The ends of a gripper's beam are rinsed daily, and rail guides are mounted beneath them. This cover keeps water and dirt off both. Datum: x from the gripper's centre, y from the beam's middle, z from its top; mm.

- The beam is a channel open below, 200 wide and 48 deep, and ends at x 836.
- Two rails hang under its top, down to z −22.3, and end at x 838. Their M5 screws come up through the beam at x 638, 698, 758 and 818, y ±50, and take nuts on top.
- The beam's sides have M6 threads at x 650 and 780, z −36.
- A leg's head, 170 wide, slides below z −34.8.
- No load but the nuts' clamping. 200 a year.

Nothing loads this cover, so thin 304 sheet, 1.52 mm, is enough and needs no paint. It is laser-cut and bent.

A cap over the beam's end does the work. Its top lies flat on the beam from x 612, and the rails' nuts bear on it through eight 5.5 mm holes, so it must be flat there and can't be spaced off. The sides fold down with 0.3 mm of play to the beam and run 10 mm past its lower edge, so water drips clear of the channel. Four screws in the sides keep them from rattling.

The end flap stands at x 842. That leaves 2.5 mm to the rails' ends inside it. It stops at z −26, low enough to hide the rails and nearly 9 mm above the leg's head.

The sides hang about 15 mm outside the leg's head, which can slide between them.

CAD program (CadQuery, mm):

```python
"""End hood. x runs from the gripper's centre and y from the beam's middle, but z = 0 lies 14 above the beam's top."""

import cadquery as cq

CLEARANCE = {3: 3.4, 4: 4.5, 5: 5.5, 6: 6.6, 8: 9, 10: 11, 12: 13.5, 16: 17.5, 20: 22}  # ISO 273 medium

THIN = 1.52
ADAPTER_T, BEAM_HALF, BEAM_BACK, BEAM_FRONT, BEAM_EDGE = 14, 836, -110, 90, -62
BEAM_TOP = -ADAPTER_T
HOOD_ENDS, HOOD_EDGE = (612, BEAM_HALF + 6), -72
RAIL_PITCH = 60
LEG_RAIL_X = 728
LEG_RAIL_Y = 50
HOOD_HALF = (BEAM_FRONT - BEAM_BACK) / 2 + THIN + 0.3

half, top = HOOD_HALF, BEAM_TOP + THIN

# The hood over the beam; the bends' inner radius is the sheet's thickness
hood = (
    cq.Workplane("YZ", origin=(HOOD_ENDS[0], 0, 0))
    .polyline([
        (half, HOOD_EDGE),
        (half, top),
        (-half, top),
        (-half, HOOD_EDGE),
        (-half + THIN, HOOD_EDGE),
        (-half + THIN, BEAM_TOP),
        (half - THIN, BEAM_TOP),
        (half - THIN, HOOD_EDGE),
    ])
    .close()
    .extrude(BEAM_HALF - HOOD_ENDS[0])
    .edges("|X and >>Z[-2]").fillet(THIN)
    .edges("|X and >Z").fillet(2 * THIN)
)

# The flap that closes the beam's end
end = HOOD_ENDS[1]
flap = (
    cq.Workplane("XZ", origin=(0, half - 5, 0))
    .polyline([
        (end, BEAM_EDGE + 22),
        (end, top),
        (BEAM_HALF - 10, top),
        (BEAM_HALF - 10, BEAM_TOP),
        (end - THIN, BEAM_TOP),
        (end - THIN, BEAM_EDGE + 22),
    ])
    .close()
    .extrude(2 * half - 10)
    .edges(cq.selectors.NearestToPointSelector((end - THIN, 0, BEAM_TOP))).fillet(THIN)
    .edges("|Y and >X and >Z").fillet(2 * THIN)
)

# Clearance holes for the leg rails' screws and for the hood's own
rail_holes = (
    cq.Workplane("XY", origin=(LEG_RAIL_X, 0, BEAM_TOP - 1))
    .rarray(RAIL_PITCH, 2 * LEG_RAIL_Y, 4, 2)
    .circle(CLEARANCE[5] / 2)
    .extrude(THIN + 2)
)
hood_holes = (
    cq.Workplane("XZ")
    .pushPoints([(x, -50) for x in (650, 780)])
    .circle(CLEARANCE[6] / 2)
    .extrude(half + 1, both=True)
)

result = hood.union(flap).cut(rail_holes).cut(hood_holes)
```
